- Closes the service opening in the rear wall of a steel cabinet. Live mains parts lie behind it, so it may come off only with a tool.
- Datum: centre of the opening, on the wall's outer face.
- Opening: 540 mm wide, 590 mm high, in 1.5 mm sheet.
- The wall has six M4 threads: 280 mm to each side, at heights of -265, 0 and +265 mm.
- The wall's other fittings leave room for a cover of up to 595 x 650 mm.
- Load: its own weight, and a hand's push.
- It must be earthed by a strap, and match the cabinet's white coat.
- Indoors, 15 to 35 °C. Needed: 120 a year.

This is the plainest answer that keeps fingers from the mains: a flat sheet, screwed on. It is 1.5 mm DC01, laser cut and powder coated, with no bends to pay for. A weld stud, added before the coat, takes the earth strap.

At 580 x 630 mm it laps the opening by 20 mm on every side and weighs 0.58 x 0.63 x 1.5 x 7.85 = 4.3 kg, so one person can hold it while starting the screws.

The six holes stand 10 mm in from the side edges, over the middle of the lap. They are 5 mm wide for M4, which gives 0.5 mm all round for scatter between cover and wall, and a 7.6 mm screw head still covers them. The corners are rounded to 5 mm.

The weak spot is the top and bottom edges, which have no screw over 560 mm and rely on the sheet's own flatness.

The model, in build123d:

```python
"""Rear cover."""

from build123d import *

UP = (0, 0, 1)
RIGHT = (1, 0, 0)
BACK = (0, 1, 0)
LOW = (Align.CENTER, Align.CENTER, Align.MIN)
CUT = Mode.SUBTRACT
SIDES = (1, -1)
SHEET = 1.5
HATCH_W = 540
HATCH_H = 590
HATCH_LAP = 20


def at(origin, z=UP, x=None):
    """The place whose z axis points along z."""
    return Plane(origin, x or (BACK if abs(z[0]) == 1 else RIGHT), z).location


def bosses(points, d, length, way=UP, mode=Mode.ADD):
    with Locations(*[at(p, way) for p in points]):
        Cylinder(d / 2, length, align=LOW, mode=mode)


def holes(points, d, depth, way=UP):
    bosses(points, d, depth, way, CUT)


def slab(w, h, r, t, place=Location(), mode=Mode.ADD):
    """A plate or pocket with round corners, from its place along z."""
    with BuildSketch(Plane(place)) as outline:
        RectangleRounded(w, h, r)
    extrude(outline.sketch, t, mode=mode)


HATCH_SCREWS = [(s * (HATCH_W + HATCH_LAP) / 2, k * (HATCH_H / 2 - 30)) for s in SIDES for k in (-1, 0, 1)]

with BuildPart() as cover:
    slab(HATCH_W + 2 * HATCH_LAP, HATCH_H + 2 * HATCH_LAP, 5, SHEET)
    holes([(x, y, 0) for x, y in HATCH_SCREWS], 5, SHEET)

result = cover.part
```
